A pool robot needs a hollow side fairing on the left of its roof as seen from the front, 20,000 a year, for chlorinated water, sun and knocks against walls. Measure x to the left of the centre plane, y rearward from the roller's axis and z up from 46 mm below that axis. The roof beneath slopes straight from a lower line through (x, y) = (126, 12), (152, 145) and (130, 275), at z = 189 - 0.075y, to an upper line through (84, 43), (109, 145) and (92, 260), at z = 231 - 0.075y; ST3.5 x 13 screws rise through 8.2 mm sockets in it at (122, 73), floor at z = 199.5, and (122, 182), floor at z = 196, each floor 2.8 mm thick. At the tail, on the plane through (131, 267, 171), (96, 255, 212) and (135, 251, 210), a cemented louvre covers the field with x, z corners (130.5, 173), (134.5, 209), (116, 224) and (97, 213), and its spigot stands 3.1 mm inside that edge. The hollow must flood.

The fairing carries no lift, but it has to follow a sloping roof, stand in the sun and fill with water. I mould it in ASA with a 2 mm wall. Its open underside is cut to the roof's own shape with 0.1 mm of clearance, so the front, the tail and the inner edge follow the slope without a visible step. Along the outer side the foot ends flat at the roof's lower line, and overhangs the rounded edge there by 2 to 3 mm.

Two 7 mm bosses reach down into the roof's sockets. They locate the pod and give each screw about 10 mm of thread, and no screw shows outside. Five slots, 2.4 to 2.9 mm wide because they widen upward for draft, pierce the front face. With the louvre's window at the tail they let water in and air out. The window is 3 mm smaller than the louvre all round, which leaves a ledge for cement.

The side has 35 flutes at 4.8 mm pitch, cut only half the wall deep so that they don't open it. One slide in the mould forms the flutes and another the window. A small flat at the foot takes the gate.

The model, in CadQuery:

```python
"""Left pod. It is drawn as the right one, at positive x, and mirrored: the result lies at negative x, where the brief counts x as positive."""

import math
import cadquery as cq

THIN = 2.0
PILOT = 2.7
BOSS = 7.6
RING_D = 92
ARM_LENGTH = 78
ARM_LEAN = 26
ROLLER_Z = RING_D / 2  # height of the roller's axis above z = 0
SEAM_Z = ROLLER_Z + ARM_LENGTH * math.cos(math.radians(ARM_LEAN))  # height of the seam where the upper body begins
CREASE = [(0, 20), (35, 23), (65, 32), (84, 43), (96, 58), (105, 92), (109, 145), (107, 195), (101, 236), (92, 260), (74, 276), (38, 285), (0, 287)]
KNEE = [(0, -33), (54, -30), (95, -22), (114, -11), (126, 12), (143, 68), (152, 145), (145, 214), (130, 275), (118, 301), (100, 314), (56, 324), (0, 327)]
SEAM = [(0, -38), (55, -35), (98, -27), (118, -16), (130, 8), (147, 66), (157, 145), (150, 215), (134, 278), (122, 304), (103, 318), (58, 328), (0, 331)]
KNEE_Z, CREASE_Z, RAKE, DOME_Y, DOME_RISE = 189, 231, 0.075, 140, 26
CORNERS = (2, 10, 14, 22, 26)  # where the plans' flanks, tail and nose meet
SHOULDER_X = 161
COWL_TOP = 267
POD = [(-5, 120, 117, 224, 106, 235, 78, 227), (52, 140, 137, 222, 126, 234, 88, 225), (109, 151, 147, 218, 133, 232, 92, 221),
       (166, 152.5, 149, 214, 131, 230, 92, 217), (223, 144.5, 141, 211, 122, 227, 88, 212), (280, 129.5, 127, 208, 108, 224, 80, 203)]
POD_NOSE = ((125, 4, 190), (136, 56, 231), (105, 64, 228))
POD_TAIL = ((131, 267, 171), (96, 255, 212), (135, 251, 210))
POD_GATE = (153.2, 147)
POD_SCREWS = [(122, 73, 199.5), (122, 182, 196)]
FLUTES, FLUTE_PITCH, FLUTE_W, FLUTE_Y, FLUTE_LEAN, FLUTE_H = 35, 4.8, 2.2, 92, 0.3, (4, 28)
GRILLE = [((130.5, 226), (128.6, 229.3)), ((129.7, 219.7), (123.8, 230)), ((128.8, 213.3), (119.6, 229.4)), ((127.9, 207), (115.5, 228.7)), ((127, 200.6), (111.4, 228))]
FACET, FACET_DEEP = [(36, 203), (128, 207), (128, 208), (62, 219.5)], 0.6  # the sunk field behind the grille: y and z
LOUVRE = [(130.5, 173), (134.5, 209), (116, 224), (97, 213)]
LOUVRE_LEDGE = 3
ACROSS, ALONG = cq.Plane.named("YZ"), cq.Plane.named("XZ")  # sketch planes for features along x and along -y


def whole(half):
    """A list of points and their mirror images, in order round the outline."""
    return [*half, *((-p[0], *p[1:]) for p in half[::-1] if p[0])]


def slope(angle):
    return math.tan(math.radians(angle))


def outline(points, r=0, inset=0):
    """A closed anticlockwise polygon, moved in by inset, with corners of radius r (one, or one for each corner)."""
    corners, radii = [], r if isinstance(r, (list, tuple)) else [r] * len(points)
    for a, b, c, radius in zip([points[-1], *points], points, [*points[1:], points[0]], radii):
        a, b, c = cq.Vector(*a), cq.Vector(*b), cq.Vector(*c)
        u, v = (b - a).normalized(), (c - b).normalized()
        turn = math.atan2(u.cross(v).z, u.dot(v))
        inward = cq.Vector(0, 0, 1).cross(u + v).normalized()
        at = b + inward * (inset / math.cos(turn / 2))
        radius = radius and max(radius - math.copysign(1, turn) * inset, 0.5)
        leg, sag = radius * abs(math.tan(turn / 2)), math.copysign(radius / math.cos(turn / 2) - radius, turn)
        corners.append([at - u * leg, at + inward * sag, at + v * leg] if radius else [at])
    edges = []
    for this, following in zip(corners, [*corners[1:], corners[0]]):
        edges += [cq.Edge.makeThreePointArc(*this)] if len(this) == 3 else []
        edges.append(cq.Edge.makeLine(this[-1], following[0]))
    return cq.Wire.assembleEdges(edges)


def prism(points, z0, z1, r=0, inset=0, on=ALONG):
    """The outline at z0 of a sketch plane, drawn straight to z1."""
    foot = outline(points, r, inset).moved(cq.Location(cq.Vector(0, 0, z0)))
    return cq.Solid.extrudeLinear(foot, [], cq.Vector(0, 0, z1 - z0)).moved(cq.Location(on))


def cone(at, z0, z1, d, draft):
    """A boss or hole of diameter d at z0 that runs up to z1 with draft."""
    length = z1 - z0
    return cq.Solid.makeCone(d / 2, d / 2 - length * slope(draft), length, cq.Vector(*at, z0), cq.Vector(0, 0, 1))


def pilot(at, mouth, end, d=PILOT):
    """A hole for a thread-forming screw, with the least draft that frees its core pin."""
    return cone(at, mouth, end, d + 0.2, 0.55)


def skin(*bands):
    """A solid whose side is lofted band by band, each through two or three flat rings."""
    sides = [face for band in bands for face in cq.Solid.makeLoft(band, len(band) == 2).Faces() if face.geomType() != "PLANE"]
    ends = [cq.Face.makeFromWires(bands[0][0]), cq.Face.makeFromWires(bands[-1][-1])]
    return cq.Solid.makeSolid(cq.Shell.makeShell([ends[0], *sides, ends[1]])).fix()


def ring(plan, z, rake=0, inset=0):
    """A smooth closed section of the body through the points of a half plan."""
    points = [cq.Vector(*p) for p in whole(plan)]
    inward = [cq.Vector(0, 0, 1).cross((c - b).normalized() + (b - a).normalized()).normalized() for a, b, c in zip([points[-1], *points], points, [*points[1:], points[0]])]
    points = [p + n * inset for p, n in zip(points, inward)]
    points = [cq.Vector(p.x, p.y, z - rake * p.y) for p in points] * 2
    steps = [math.dist(a, b) ** 0.7 for a, b in zip(SEAM, SEAM[1:])]
    steps = (steps + steps[::-1]) * 2

    def tangent(k):
        before, after = steps[k - 1], steps[k]
        return ((points[k] - points[k - 1]) * (after / before) + (points[k + 1] - points[k]) * (before / after)) * (1 / (before + after))

    return cq.Wire.assembleEdges([
        cq.Edge.makeSpline(points[i:j + 1], tangents=[tangent(i), tangent(j)], parameters=[float(sum(steps[i:k])) for k in range(i, j + 1)], scale=False)
        for i, j in zip(CORNERS, CORNERS[1:])])


def mix(a, b, t):
    """The share t of the way from a to b: numbers, points, plans or whole sections."""
    return [mix(p, q, t) for p, q in zip(a, b)] if isinstance(a, (list, tuple)) else a + (b - a) * t


def plane_through(a, b, c):
    a, b, c = cq.Vector(*a), cq.Vector(*b), cq.Vector(*c)
    return cq.Plane(a, b - a, (b - a).cross(c - a))


def half_space(plane, inset=0):
    """A block that fills the side a plane looks to, from inset onwards."""
    return cq.Workplane(plane).workplane(offset=inset).rect(1000, 1000).extrude(1000).val()


def hull(inset=0.0):
    """The upper body: an upright band, a round knee, a slope up to the crease, and the dome."""
    seam = (SEAM, SEAM_Z - 2, 0, inset)
    knee = (KNEE, KNEE_Z - 0.45 * inset, RAKE, inset)
    crease = (CREASE, CREASE_Z - 0.9 * inset, RAKE, 0.4 * inset)
    below, above = mix(seam, knee, 0.89), mix(knee, crease, 0.13)
    bend = mix(mix(below, knee, 0.5), mix(knee, above, 0.5), 0.5)
    dome = [(mix(CREASE, [(0, DOME_Y)] * len(CREASE), 1 - f), CREASE_Z + DOME_RISE * (1 - f * f) - inset - RAKE * (1 - f * f) * DOME_Y, RAKE * f * f, 0) for f in (0.6, 0.18)]
    return skin(*([ring(*r) for r in band] for band in ((seam, below), (below, bend, above), (above, crease), (crease, *dome))))


POD_FRONT, POD_REAR = plane_through(*POD_NOSE[::-1]), plane_through(*POD_TAIL[::-1])  # both look into the pod
POD_FLOOR = cq.Plane((0, 0, KNEE_Z), (1, 0, 0), (0, RAKE, 1))


def pod_body(inset=0.0):
    sections = []
    for y, foot, x1, z1, x2, z2, x3, z3 in POD:
        low = KNEE_Z - RAKE * y - 6
        points = [(x3, low), (foot + 0.6, low), (x1, z1), (x2, z2), (x3, z3)]
        sections.append(outline(points, [0, 0, 7, 7, 0], inset).moved(cq.Location(cq.Plane.named("XZ", (0, y, 0)))))
    return cq.Solid.makeLoft(sections).intersect(half_space(POD_FRONT, inset)).intersect(half_space(POD_REAR, inset))


def on_side(body, y, z):
    """The point of the pod's outer side that lies at y and z."""
    inside = cq.Edge.makeLine(cq.Vector(110, y, z), cq.Vector(200, y, z)).intersect(body)
    return cq.Vector(max(v.X for v in inside.Vertices()), y, z)


def flute(body, k):
    """A groove in the pod's side, half the wall deep."""
    y, high = FLUTE_Y + k * FLUTE_PITCH, mix(*FLUTE_H, k / (FLUTES - 1))
    z = KNEE_Z - RAKE * y + 4
    a, b, c = (on_side(body, *at) for at in ((y, z), (y + FLUTE_W, z), (y - FLUTE_LEAN * high, z + high)))
    rims = []
    for x, flare in ((-THIN / 2, -0.2), (THIN, 0.7)):
        back, forth = cq.Vector(x, -flare, 0), cq.Vector(x, flare, 0)
        rims.append(cq.Wire.makePolygon([a + back, b + forth, b + c - a + forth, c + back], close=True))
    return cq.Solid.makeLoft(rims, True)


def on_plane(plane, x, z):
    """The point of a plane that lies at x and z."""
    n, o = plane.zDir, plane.origin
    return cq.Vector(x, o.y - (n.x * (x - o.x) + n.z * (z - o.z)) / n.y, z)


def grille_slot(ends):
    a, b = (on_plane(POD_FRONT, *p) for p in ends)
    along = cq.Vector(b.x - a.x, b.y - a.y, 0).normalized()
    side = cq.Vector(0, 0, 1).cross(along) * 1.15
    points = [(p.x, p.y) for p in (a - side - along, b - side + along, b + side + along, a + side - along)]
    z0, z1 = KNEE_Z + 8, COWL_TOP
    rims = [outline(points, 1, inset).moved(cq.Location(cq.Vector(0, 0, z))) for z, inset in ((z0, 0), (z1, (z1 - z0) * slope(-0.55)))]
    return cq.Solid.makeLoft(rims, True)


def make_pod_right():
    body = pod_body()
    pod = cq.Workplane(obj=body).intersect(half_space(POD_FLOOR)).cut(pod_body(THIN))

    for ends in GRILLE:
        pod = pod.cut(grille_slot(ends))
    rear_wall = cq.Workplane(POD_REAR).workplane(offset=THIN + 0.2).rect(300, 300).extrude(-5).val()
    pod = pod.cut(prism(LOUVRE, -POD_TAIL[2][1] + 8, -POD_TAIL[0][1] - 5, 3, LOUVRE_LEDGE).intersect(rear_wall))
    pod = pod.cut(hull(-0.1))

    lining = pod_body(THIN / 2)
    for x, y, z in POD_SCREWS:
        pod = pod.union(cone((x, y), z, COWL_TOP, BOSS - 0.6, -0.8).intersect(lining))
    for x, y, z in POD_SCREWS:
        pod = pod.cut(pilot((x, y), z, z + 29.5))

    pod = pod.cut(cq.Compound.makeCompound([flute(body, k) for k in range(FLUTES)]))

    x, y = POD_GATE
    gate = cq.Workplane("XY", origin=(x - 0.75, y, KNEE_Z - RAKE * y - 1)).rect(1.5, 10).extrude(3, taper=0.6)
    pod = pod.union(gate.intersect(half_space(POD_FLOOR)))

    facet = prism(FACET, POD[0][1], SHOULDER_X, [1, 0.4, 0.4, 2], on=ACROSS)
    return pod.cut(facet.cut(body.translate(cq.Vector(-FACET_DEEP, 0, 0))))


result = make_pod_right().mirror("YZ")
```
